This part closes the bearing housing at the foot of a swinging cast aluminium lever, and keeps two ball bearings in place. Measured from the front face of the housing's boss, which is 91 mm across, the bore is 42 mm and the outer bearing lies 8 mm down. Only its outer ring, from 36 mm diameter outward, may be touched. A retaining screw and a 24 mm washer turn with the inner ring and come up to 1.6 mm below the boss face. Air tubes run past 12 mm in front of that face. The cap sees only light axial force, but oil mist and metal dust must stay out, and a fitter must get it off without prying. Yearly need: 120.

With hardly any load, the cap can be light: 6061 aluminium, turned in two chuckings. Its spigot is 41.9 mm across and 8 mm long, so it centres in the bore and reaches the outer ring. A 36 mm recess, 10 mm deep, keeps it off the inner ring and leaves 3.6 mm over the retaining screw. That still leaves 6 mm of metal at the front.

The 94 mm flange is 8 mm thick and covers the boss. Two M6 screws on a 66 mm circle hold it. Their heads are sunk 4 mm and stand 2 mm proud, so the highest point is 10 mm from the boss and clears the tubes. A close spigot tends to stick, so four M5 threads on an 80 mm circle take screws that push against the boss and jack the cap off.

The part in FreeCAD (millimetres):

```python
"""Foot cap. Its four threads take the screws that jack it off."""

import math
import FreeCAD as App
import Part
from FreeCAD import Vector


def polar(r, angle):
    return r * math.cos(math.radians(angle)), r * math.sin(math.radians(angle))


def circle_of(count, d, start=0):
    return [polar(d / 2, start + 360 * k / count) for k in range(count)]


CLEAR = {3: 3.4, 4: 4.5, 5: 5.5, 6: 6.6, 8: 9, 10: 11, 12: 13.5}
COUNTERBORE = {3: 6.5, 4: 8, 5: 10, 6: 11, 8: 14, 10: 18, 12: 20}
LEAD = 0.5
BEARING = {"688": (8, 16, 5), "6004": (20, 42, 12), "6005": (25, 47, 12), "6203": (17, 40, 12), "6205": (25, 52, 15)}
LEVER_BOSS_H = 36
LEVER_LIP = 4
LEVER_FOOT_D = 96
BEARING_PAIR = 24
CAP_T, CAP_RECESS, CAP_RECESS_DEPTH = 8, 36, 10
FOOT_CAP_SCREWS = circle_of(2, 66)
FOOT_CAP_JACKS = circle_of(4, 80, 45)


def above(z, spots):
    return [Vector(x, y, z) for x, y in spots]


def drill(shape, places, d, depth):
    return shape.cut([Part.makeCylinder(d / 2, depth, place - Vector(0, 0, depth)) for place in places])


def clear(shape, places, m, depth, sunk=0):
    """Clearance holes for screws of size m, counterbored if sunk."""
    shape = drill(shape, places, CLEAR[m], depth)
    if sunk:
        shape = drill(shape, places, COUNTERBORE[m], sunk)
    return shape


def turned(profile):
    """Revolves the corners (diameter, z) about z."""
    corners = [Vector(d / 2, 0, z) for d, z in profile]
    face = Part.Face(Part.makePolygon(corners + corners[:1]))
    return face.revolve(Vector(0, 0, 0), Vector(0, 0, 1), 360)


d = LEVER_FOOT_D - 2
bearing = "6004"
screws = FOOT_CAP_SCREWS
jacks = FOOT_CAP_JACKS

spigot, reach = BEARING[bearing][1] - 0.1, LEVER_BOSS_H - LEVER_LIP - BEARING_PAIR
cap = turned([(CAP_RECESS, -reach), (spigot - 2 * LEAD, -reach), (spigot, LEAD - reach), (spigot, 0), (d, 0), (d, CAP_T - 2), (d - 4, CAP_T), (0, CAP_T),
              (0, CAP_RECESS_DEPTH - reach), (CAP_RECESS, CAP_RECESS_DEPTH - reach)])
cap = clear(cap, above(CAP_T, screws), 6, CAP_T, sunk=4)
cap = drill(cap, above(CAP_T, jacks), 5, CAP_T)

result = cap
Part.show(result)
```
